- We need 600,000 a year of an armour plate for the front of a toy robot's shin. A dart hit throws it off, and a child clips it back.
- Datum: the knee pivot, with x outward, y up and z from the middle plane.
- The shin behind it is 16 mm wide, with rivet heads out to z = 10 near the knee. Its front lies at x = 26.4 at y = -59 and at x = 25.2 at y = -70.
- A leaf spring 6 mm wide lies against the plate at x = 39. It has a 2.6 mm hole at y = 16 and a 1.7 mm locating hole at y = 20.5, and pushes outward with 1 N.
- A hook 5 mm wide lies against it at x = 34, with a 2.6 mm hole at y = -47, and needs a second rest at y = -64.5. It lets go of the shin at about 9 N.
- The floor is at y = -90. Stay above y = -88.

The plate must be light enough to fly off and stiff enough to carry a push at the knee and a pull near the foot. It is an ABS shell with walls of about 1.5 mm, 141 mm tall, from y = -83 to 58.

A hollow spine 10 mm wide runs down the front. It adds depth against bending without a thick section, and gussets tie it to the shell near both ends. The spine slopes back at both ends, and its hollow turns in early enough, at y = 20 and y = -66.5, to leave at least 1.4 mm of wall there. If it turned in 1 mm later, that wall would thin to about 0.7 mm at the top and 0.8 mm at the foot.

The side walls flare 6 mm in 25 mm of depth, so the shell leaves a plain two-plate mould along x and clears the shin.

Inside, two 4.8 mm bosses take self-tapping screws for leaf and hook. A small peg at y = 20.5 keeps the leaf from turning. The hook's lower rest is a rib between two cheeks 5.1 mm apart, so one screw is enough there too.

Three rings on the spine and four windows beside it belong to the look.

CAD program (FreeCAD, mm):

```python
"""Shin plate."""

import math
import FreeCAD as App
import Part
from FreeCAD import Vector

WALL, DRAFT, LEAST_DRAFT = 1.5, 1, 0.6
PILOT = 1.85
BOSS_D = 4.8
PLATE_ROWS = [(-83, 30.5, 9.5, 3), (-60, 36, 12, 4), (-25, 40.5, 15, 5), (0, 41.5, 16.5, 5), (18, 40, 17, 5), (58, 20.5, 17, 2)]  # y, front, its half width and edge radius
PLATE_EDGE = [(60, 58), (17.5, 58), (22, 40, 40), (24, 22, 40), (22.5, 10), (22, -4), (25, -8, 1), (20.5, -12), (20.5, -18), (24.5, -21, 1), (24.5, -24, 1), (20.5, -27), (20.5, -33),
              (24.5, -36, 1), (24.5, -39, 1), (20.5, -42), (20.5, -50), (23.5, -56, 3), (22.5, -83), (60, -83)]
SPINE_ROWS, SPINE_W = [(-74, 32), (-67, 38), (-24, 45), (21, 47.5), (28, 34)], 5
SPINE_RINGS = [(16, 47.2), (-22.5, 45), (-62, 38.8)]
PLATE_WINDOWS = [[(4, 6.4), (4, 11.5), (-27, 7.6), (-27, 6.4)], [(-34, 6.4), (-34, 10.4), (-56, 7.6), (-56, 6.4)]]
LEAF_SEAT = (39, 16)
LEAF_PEG_Y = 20.5
LEAF_PEG_D = 1.7
HOOK_SEAT = (34, -47)
HOOK_REST = -64.5
HOOK_W = 5
ALONG_Y = App.Placement(Vector(0, 0, 0), App.Rotation(Vector(1, 1, 1), 240))  # features along +y, sketched in z and x


def rim(corners, inset=0, z=0):
    """The closed outline through corners (x, y) or (x, y, radius), moved in by inset."""
    points = [Vector(c[0], c[1], z) for c in corners]
    hand = math.copysign(1, sum(a.x * b.y - a.y * b.x for a, b in zip(points, points[1:] + points[:1])))
    turns = []
    for k, corner in enumerate(corners):
        a, b = (points[k] - points[k - 1]).normalize(), (points[(k + 1) % len(points)] - points[k]).normalize()
        tip = points[k] + Vector(-a.y - b.y, a.x + b.x, 0) * (hand * inset / (1 + a.dot(b)))
        if len(corner) < 3 or not corner[2]:
            turns.append([tip])
            continue
        r = max(corner[2] - inset * math.copysign(1, hand * a.cross(b).z), 0.2)
        half = math.acos(a.dot(b)) / 2
        turns.append([tip - a * (r * math.tan(half)), tip + (b - a).normalize() * (r * (1 / math.cos(half) - 1)), tip + b * (r * math.tan(half))])
    edges = []
    for turn, following in zip(turns, turns[1:] + turns[:1]):
        if len(turn) == 3:
            edges.append(Part.Arc(*turn).toShape())
        if (turn[-1] - following[0]).Length > 1e-6:
            edges.append(Part.LineSegment(turn[-1], following[0]).toShape())
    return Part.Wire(edges)


def polygon(corners):
    """The closed outline through corners (x, y, z)."""
    points = [Vector(*c) for c in corners]
    return Part.makePolygon(points + points[:1])


def lofted(outlines):
    """A ruled loft whose flat sides are true planes."""
    faces = []
    for face in Part.makeLoft(outlines, True, True, False, 8).Faces:
        if face.Surface.isPlanar(1e-6):
            u0, u1, v0, v1 = face.ParameterRange
            normal = face.normalAt((u0 + u1) / 2, (v0 + v1) / 2)
            face = Part.makeFace(face.OuterWire, "Part::FaceMakerBullseye").Faces[0]
            if face.normalAt(0, 0).dot(normal) < 0:
                face.reverse()
        faces.append(face)
    return Part.Solid(Part.Shell(faces))


def faceted(sections):
    """A loft through closed outlines of (x, y, z) corners."""
    return lofted([polygon(s) for s in sections])


def slab(y0, z0, y1, z1, x0, x1):
    """A block with the given corners at x0, drawn to x1 with draft."""
    far = abs(x1 - x0) * math.tan(math.radians(DRAFT))
    way = math.copysign(1, z1 - z0)
    return faceted([[(x, y0 + i, z0 + way * i), (x, y1 - i, z0 + way * i), (x, y1 - i, z1 - way * i), (x, y0 + i, z1 - way * i)] for x, i in ((x0, 0), (x1, far))])


def turned(profile, y):
    """A profile of (radius, x) corners, revolved about the line along x at y."""
    face = Part.Face(polygon([(x, y + r, 0) for r, x in profile]))
    return face.revolve(Vector(0, y, 0), Vector(1, 0, 0), 360)


def post(d, x0, x1, y, draft=DRAFT, bevel=0):
    """A round of diameter d at x0 that narrows to x1 by its draft."""
    edge = x1 - math.copysign(bevel, x1 - x0)
    r = d / 2 - abs(edge - x0) * math.tan(math.radians(draft))
    return turned([(0, x0), (d / 2, x0), (r, edge), *[(r - bevel, x1)] * bool(bevel), (0, x1)], y)


def hole(d, x0, x1, y, draft=0, lead=0):
    """A hole that opens at x0, with a lead-in there."""
    mouth = [(d / 2 + lead, x0), (d / 2, x0 + math.copysign(lead, x1 - x0))] if lead else [(d / 2, x0)]
    return turned([(0, x0), *mouth, (d / 2 - abs(x1 - x0) * math.tan(math.radians(draft)), x1), (0, x1)], y)


def pilot(x0, x1, y):
    """The hole in which a screw forms its thread."""
    return hole(PILOT, x0, x1, y, LEAST_DRAFT, lead=0.3)


def form(wall):
    rows = [rim([(w + 6, front - 25), (w, front, r), (-w, front, r), (-w - 6, front - 25)], wall * 1.05, y).transformed(ALONG_Y.toMatrix()) for y, front, w, r in PLATE_ROWS]
    return [Part.makeLoft(rows[:-1], True, False, False, 8), lofted(rows[-2:])]


def spine(wall, rows):
    return faceted([[(x - 12, y, SPINE_W + 0.9 - wall), (x - wall, y, SPINE_W - wall), (x - wall, y, wall - SPINE_W), (x - 12, y, wall - SPINE_W - 0.9)] for y, x in rows])


upper, lower = form(0)
plate = upper.fuse(lower).removeSplitter()
plate = plate.fuse(spine(0, SPINE_ROWS)).removeSplitter()
for y, x in SPINE_RINGS:
    plate = plate.fuse(post(9, x - 1.2, x + 1.8, y, draft=2, bevel=0.4))
    plate = plate.cut(hole(5.6, x + 1.8, x, y, draft=2))
for y, x, w in ((19, 46, 10.5), (12, 46, 10.5), (-60, 38, 8.5), (-66, 37, 8)):  # gussets beside the spine
    plate = plate.fuse(faceted([[(u, y - t, -z), (u, y + t, -z), (u, y + t, z), (u, y - t, z)] for u, t, z in ((x - 7.5, 0.8, w + 1), (x, 0.6, SPINE_W - 0.5))]))
plate = plate.removeSplitter()
for hollow in form(WALL):
    plate = plate.cut(hollow)
plate = plate.cut(spine(WALL, [(-72, 33.4), (-66.5, 37.8), SPINE_ROWS[2], (20, 47.4), (25, 38)]))  # it turns in early, to keep the wall of the sloping ends
plate = plate.common(Part.Face(rim(PLATE_EDGE, 0, -30)).extrude(Vector(0, 0, 60))).removeSplitter()

x, y = LEAF_SEAT
plate = plate.fuse(slab(y, -1.2, LEAF_PEG_Y + 1.3, 1.2, 46, x))
plate = plate.fuse(post(LEAF_PEG_D - 0.1, x, x - 1.2, LEAF_PEG_Y, draft=0, bevel=0.3))  # clocks the leaf
plate = plate.fuse(slab(HOOK_REST - 0.7, -4.3, HOOK_REST + 0.7, 4.3, 37.4, HOOK_SEAT[0]))  # the hook rests here, between two cheeks
for way in (1, -1):
    plate = plate.fuse(slab(HOOK_REST - 0.6, way * (HOOK_W / 2 + 0.05), HOOK_REST + 0.6, way * 4.1, HOOK_SEAT[0], HOOK_SEAT[0] - 2))
for (x, y), roof, depth in ((LEAF_SEAT, 46.2, 6.4), (HOOK_SEAT, 40.5, 5.2)):
    plate = plate.fuse(post(BOSS_D, roof, x, y))
    plate = plate.cut(pilot(x, x + depth, y))
for window in PLATE_WINDOWS:
    for way in (1, -1):
        plate = plate.cut(Part.Face(polygon([(30, y, way * z) for y, z in window])).extrude(Vector(20, 0, 0)))

result = plate.removeSplitter()
Part.show(result)
```
